A shop robot's laser scanner looks out through a slot round the front and sides of the base, and this part is the slot's floor and back, hiding the works and keeping dust out; 200 a year. With the robot's vertical axis and the floor as datum, the lower covers end at 207 mm height, 468 mm wide and 514 mm long over their crowned sides, and offer M4 threads, in blocks whose tops lie at 207.5 mm, at 210 mm to each side, 123 mm ahead and behind, and at 135 mm to each side, 221 mm ahead; an equipment deck lies above at 240 mm and the upper cover's rim at 238. Two M4 screws, 160 mm to each side and 60 mm behind, hold the deck to this part, in threaded blocks glued under its top; the tips of eight more screws stand up to 2 mm below the deck where this part meets it. A driver must reach two screws of the front cover, 100 mm to each side and 223 mm ahead, from above. The scanner is 70 mm across, stands 182 mm ahead, and must see 20 degrees behind square on both sides through at least 25 mm of height, while a frame 246 mm wide and 144 mm long and many leads pass up through the middle.

Black ABS hides the slot and throws little light back at the scanner. Floor and back wall are one thermoformed piece, 2.5 mm thick, so there is no joint for dust.

The floor rests on the lower covers and ends at 210 mm height, which leaves 28 mm under the upper rim. A 74 mm hole lets the scanner through. It leaves a 2 mm gap all round, and the two 5.5 mm holes for the driver are open too, so the bare floor would let dust through. A ring of soft black closed-cell foam is therefore glued under the scanner's hole, 66 mm in bore, 86 mm outside and 3 mm thick. Its bore is 2 mm tight all round, as much as the gap, so it still touches a scanner that stands off centre. The scanner's wider base ends 3.5 mm under the floor, which leaves the ring 0.5 mm of room. A black push-in plug closes each driver hole. Its head is at most 1.5 mm high, so 26.5 mm of the slot stay free above it, and it is pulled out through the slot when a driver must pass.

Behind it a hollow island rises to the deck. Its front is a blunt wedge: about 141 mm ahead in the middle, close behind the scanner, and falling back to round shoulders 196 mm out. The line of sight past a shoulder runs about 26 degrees behind square. The island's walls lean 10 degrees and its corners are R 50, so the sheet draws without thinning much and lifts off the form.

A 256 × 304 mm opening lets frame and leads through. The screw holes are 5.5 mm for M4, to take up the scatter of formed covers.

CAD program (build123d, mm):

```python
"""Slot liner."""

import math
from build123d import *

WALL = 2.5  # formed covers
DRAFT = 1.5
SEAM = 0.5
BOND = 0.18  # glue line on formed covers
GROUND = 22  # clearance under covers and floor plate
BODY_PLAN = (239, 262, 88, 1200, 2500)
BODY_TOP = 207
BAY_DEPTH = 19
BAY_T = 2
ISLAND_NOSE, ISLAND_SHOULDER, ISLAND_X, ISLAND_REAR = 142, 95, 196, 228  # back wall of the scanner slot
ISLAND_R, ISLAND_DRAFT, ISLAND_EDGE = 50, 10, 5
ISLAND_HOLE = (256, 304, 20, 53)  # width, length, radius, centre
COVER_TOP = 318
COVER_T = 4
HATCH_AT = (187, -18)
WELL_PITCH = (28, 48)
BLOCK_W = 24
BLOCK_H = 10
BLOCK_HOLE = 15
SIDE_BLOCK_Y, BAY_BLOCK_X, PROP_X, PROP_H, LINER_BLOCK = 125, 135, 100, 100, (160, 60)
FLOOR_T = 6
SCANNER_Y = -182
SCANNER_D = 70
DECK_T = 4
PILLAR_H = 70
COMPUTER_AT = (0, -175)
COMPUTER_EARS = [(x, y) for x in (-82, 82) for y in (-35, 35)]
NAVIGATOR_AT = (140, 152)
NAVIGATOR_EARS = [(0, -57), (0, 57)]
SWITCH_AT = (-174, -5)
SWITCH_EARS = [(0, -57), (0, 57)]
ROUTER_AT = (-140, 152)
ROUTER_EARS = [(0, -39), (0, 39)]
FLOOR_TOP = GROUND + FLOOR_T
LINER_Z = BODY_TOP + SEAM
DECK_TOP = COVER_TOP - COVER_T - PILLAR_H
DECK_Z = DECK_TOP - DECK_T
LEAN = math.tan(math.radians(DRAFT))
SIDES = (-1, 1)
UP = (0, 0, 1)
BACK = (0, 1, 0)
CLEAR = {3: 3.4, 4: 4.5, 5: 5.5, 6: 6.6, 8: 9}  # ISO 273 medium


def at(point, way=UP, x=None):
    """A place whose z axis points the given way."""
    return Location(Plane(point, x or ((1, 0, 0) if abs(Vector(way).X) < 0.5 else Vector(UP).cross(Vector(way))), way))


def corner(a, b, r, side, end):
    """Centre of a plan's corner."""
    x = y = 0
    for _ in range(20):
        x = a - side + math.sqrt((side - r) ** 2 - y ** 2)
        y = b - end + math.sqrt((end - r) ** 2 - x ** 2)
    return x, y


def plan(sizes, inset=0, z=0, y=0):
    """A square with crowned sides and round corners, drawn in by inset."""
    a, b, r, side, end = sizes
    centre = Vector(corner(*sizes))
    p, q = (centre + (centre - Vector(c)).normalized() * (r - inset) for c in ((a - side, 0), (0, b - end)))
    with BuildSketch(Plane((0, y, z))) as outline:
        with BuildLine():
            for s in SIDES:
                ThreePointArc((s * p.X, -s * p.Y), (s * (a - inset), 0), p * s)
                RadiusArc(p * s, q * s, inset - r)
                ThreePointArc(q * s, (0, s * (b - inset)), (-s * q.X, s * q.Y))
                RadiusArc((-s * q.X, s * q.Y), (-s * p.X, s * p.Y), inset - r)
        make_face()
    return outline.sketch


def bay_y(z, wall=0):
    """Depth of the bay's flat at a height."""
    return -(BODY_PLAN[1] - (z - GROUND) * LEAN - BAY_DEPTH - wall)


def wall_block(sizes, rim, way, along, z):
    """Place of a block on the inside of a cover: of a side if the way runs along x, else of an end."""
    half, crown = sizes[abs(way[1])::3]
    reach = math.sqrt((crown - WALL - (z - rim) * LEAN) ** 2 - (BLOCK_W / 2) ** 2)
    out = Vector(way) * math.sqrt(1 - (along / crown) ** 2) + Vector(abs(way[1]), abs(way[0])) * along / crown
    return at(Vector(way) * (half - crown) + Vector(UP) * z + out * reach, UP, -out)


def block_hole(place, z=0):
    return (place * Pos(BLOCK_HOLE, 0, z)).position


def flat(points):
    return [(p.X, p.Y) for p in points]


def grid(x, y, centre=(0, 0)):
    """Four points, x and y apart."""
    return [(centre[0] + s * x / 2, centre[1] + t * y / 2) for s in SIDES for t in SIDES]


def moved(points, by):
    return [(x + by[0], y + by[1]) for x, y in points]


TOP_BLOCKS = [*[wall_block(BODY_PLAN, GROUND, (s, 0), t * SIDE_BLOCK_Y, LINER_Z - BLOCK_H) for s in SIDES for t in SIDES],
              *[at((s * BAY_BLOCK_X, bay_y(LINER_Z - BLOCK_H, BAY_T), LINER_Z - BLOCK_H), UP, BACK) for s in SIDES]]
PROP_BLOCKS = [at((s * PROP_X, bay_y(FLOOR_TOP + PROP_H, BAY_T), FLOOR_TOP + PROP_H), UP, BACK) for s in SIDES]
LINER_BLOCKS = [at((s * LINER_BLOCK[0], LINER_BLOCK[1] - BLOCK_HOLE, DECK_Z - WALL - BOND - BLOCK_H), UP, BACK) for s in SIDES]
WELL_POSTS = grid(*WELL_PITCH, HATCH_AT)
PROPS = flat(block_hole(b) for b in PROP_BLOCKS)
DECK_UNIT_SCREWS = moved(COMPUTER_EARS, COMPUTER_AT) + moved(NAVIGATOR_EARS, NAVIGATOR_AT) + moved(SWITCH_EARS, SWITCH_AT) + moved(ROUTER_EARS, ROUTER_AT)


def liner_form(wall=0):
    """The island that closes the scanner slot at the back, standing on the slot's floor."""
    with BuildPart() as form:
        with BuildSketch(Plane.XY.offset(LINER_Z - 1)) as foot:
            Polygon((0, -ISLAND_NOSE), (ISLAND_X, -ISLAND_SHOULDER), (ISLAND_X, ISLAND_REAR), (-ISLAND_X, ISLAND_REAR), (-ISLAND_X, -ISLAND_SHOULDER), align=None)
            fillet(foot.vertices(), ISLAND_R)
            if wall:
                offset(amount=-wall / math.cos(math.radians(ISLAND_DRAFT)))
        extrude(amount=DECK_Z - wall - LINER_Z + 1, taper=ISLAND_DRAFT)
        fillet(form.edges().group_by(Axis.Z)[-1], ISLAND_EDGE - wall)
    return form.part


def liner_outline():
    return plan(BODY_PLAN, (LINER_Z - GROUND) * LEAN + SEAM, LINER_Z)


def liner_openings():
    with BuildSketch(Plane.XY.offset(LINER_Z)) as openings:
        with Locations((0, ISLAND_HOLE[3])):
            RectangleRounded(*ISLAND_HOLE[:3])
        with Locations((0, SCANNER_Y)):
            Circle(SCANNER_D / 2 + 2)  # a foam ring, glued on underneath, closes the gap
    return openings.sketch


LINER_SCREWS = flat(block_hole(b) for b in TOP_BLOCKS + LINER_BLOCKS)
LINER_RELIEFS = DECK_UNIT_SCREWS[len(COMPUTER_EARS):] + WELL_POSTS[:2]  # room for the tips of screws in the deck

with BuildPart() as liner:
    add(liner_form())
    split(bisect_by=Plane.XY.offset(LINER_Z + 1))
    extrude(liner_outline(), WALL)
    add(liner_form(WALL), mode=Mode.SUBTRACT)
    extrude(liner_openings(), 50, mode=Mode.SUBTRACT)
    with Locations(*LINER_SCREWS, *LINER_RELIEFS, *PROPS):  # a driver reaches the front panel's screws from above the deck; push-in plugs close these two holes
        Hole(CLEAR[5] / 2)

result = liner.part
```
